A drone's rotor arm folds by hand about a steel screw, and friction in the hinge must hold it where it is left, from about half-way up. Two identical bearings, one in each cheek of the bracket, carry the arm.

- Screw shoulder: 5.00 mm in diameter.
- Bracket: 7.00 mm holes through cheeks 5.1 mm thick, with inner faces 17.2 mm apart. A washer bears on the outside of one cheek.
- Arm eye between the cheeks: 15.96 mm wide, 11 mm in radius, anodised aluminium.
- Springs squeeze the stack with 195 N. The friction wanted is about 0.33 N m in all.
- Radial load: about 195 N, shared by the two.
- Swing: 85 degrees, slow, with no lubrication; rain and soot.
- Quantity: 800 a year.

Dry, slow sliding in the wet suits acetal, which needs no grease and does not rust. A flanged bush does both jobs: the sleeve carries the screw and the flange is the friction face.

The gap leaves 1.24 mm beside the eye. Two 0.6 mm flanges fill it to 0.04 mm, so the cheeks hardly bend before the springs bite. The flange is 14 mm across. Its rubbing face has a mean radius of 4.9 mm, so two faces at 195 N give 0.33 N m with a friction coefficient of 0.17, at only 1.6 MPa.

The sleeve is 7.08 mm for a press fit. Pressing closes the bore, so I turn it to 5.11 mm to leave a small running clearance. At 4.8 mm long it ends 0.3 mm inside the cheek, and the washer bears on metal. A 0.3 mm chamfer starts it in its hole.

Bore and seat are turned in one chucking, so they run true.

The part in CadQuery (millimetres):

```python
"""Hinge bush."""

import cadquery as cq

FLANGE_D = 14
FLANGE_T = 0.6
FLANGE_EDGE = 0.35
BUSH_SEAT = 7.08
BUSH_BORE = 5.11
BUSH_L = 4.8
LEAD_IN = 0.3

result = (
    cq.Workplane("XY")
    .circle(FLANGE_D / 2)
    .extrude(-FLANGE_T)
    .faces("<Z")
    .chamfer(FLANGE_EDGE)
    .union(
        cq.Workplane("XY")
        .circle(BUSH_SEAT / 2)
        .extrude(BUSH_L)
        .faces(">Z")
        .chamfer(LEAD_IN)
    )
    .cut(
        cq.Workplane("XY", origin=(0, 0, -FLANGE_T))
        .circle(BUSH_BORE / 2)
        .extrude(FLANGE_T + BUSH_L)
    )
)
```
